Needed: 25 a year of a cushion between a forearm housing and the arm. It sits on the housing's flat underside between two straps, and keeps their screw heads off the skin.

Measure from the point on the underside midway between the straps. The straps run across the housing, 16 mm wide, with their centres 21 mm to either side. Each is held by two screws, 15 mm left and right of the middle line, whose heads stand 3.95 mm down from the underside. The housing is about 95 mm wide there.

Two more cushions lie beyond the straps. When someone leans on the housing, each cushion sees about 15 kPa. The straps must come off and go back without disturbing this part. Skin contact, dry rooms.

Thickness matters most. At 6 mm the pad stands 2.05 mm beyond the screw heads, so the foam may give up to a third of its height at 15 kPa before they touch the arm. The foam's grade has to be tried against that figure, with the straps pulled tight as well.

The straps leave 42 − 16 = 26 mm between their edges. The pad is 24 mm long, which leaves 1 mm on each side, so a strap can be unscrewed and replaced without rubbing the foam loose. Across the arm it is 36 mm wide, enough to reach past the screws at 15 mm on both sides. The corners are rounded to 6 mm, so no sharp corner peels or presses into the skin.

It is laser-cut from self-adhesive foam sheet, which needs no die and no further fastening.

CAD program (build123d, mm):

```python
"""Middle pad. Origin in the middle of the face on the arm, 6 mm below the housing's underside; +x runs along the arm, +z toward the housing."""

from collections import namedtuple
from build123d import *

STRAP_W = 16
Strap = namedtuple("Strap", "x radius splay lap tail")  # x is the strap's middle, from the housing's wrist end; the rest shapes the strap and isn't used here
STRAPS = {"Wrist": Strap(50, 26, 12.5, 15, [23, (20, -40), 24, (22, 100), 18]), "Elbow": Strap(92, 28, 15.5, 21, [64])}
PAD_W = 36
PAD_T = 6
PAD_CORNER = 6
PAD_GAP = 1
MIDDLE_PAD_L = STRAPS["Elbow"].x - STRAPS["Wrist"].x - STRAP_W - 2 * PAD_GAP
length = MIDDLE_PAD_L
width = PAD_W
thick = PAD_T
corner = PAD_CORNER
holes = ()

with BuildPart() as flat:
    with BuildSketch():
        RectangleRounded(length, width, corner) if corner else Rectangle(length, width)
        for d, places in holes:
            with Locations(*places):
                Circle(d / 2, mode=Mode.SUBTRACT)
    extrude(amount=thick)

result = flat.part
```
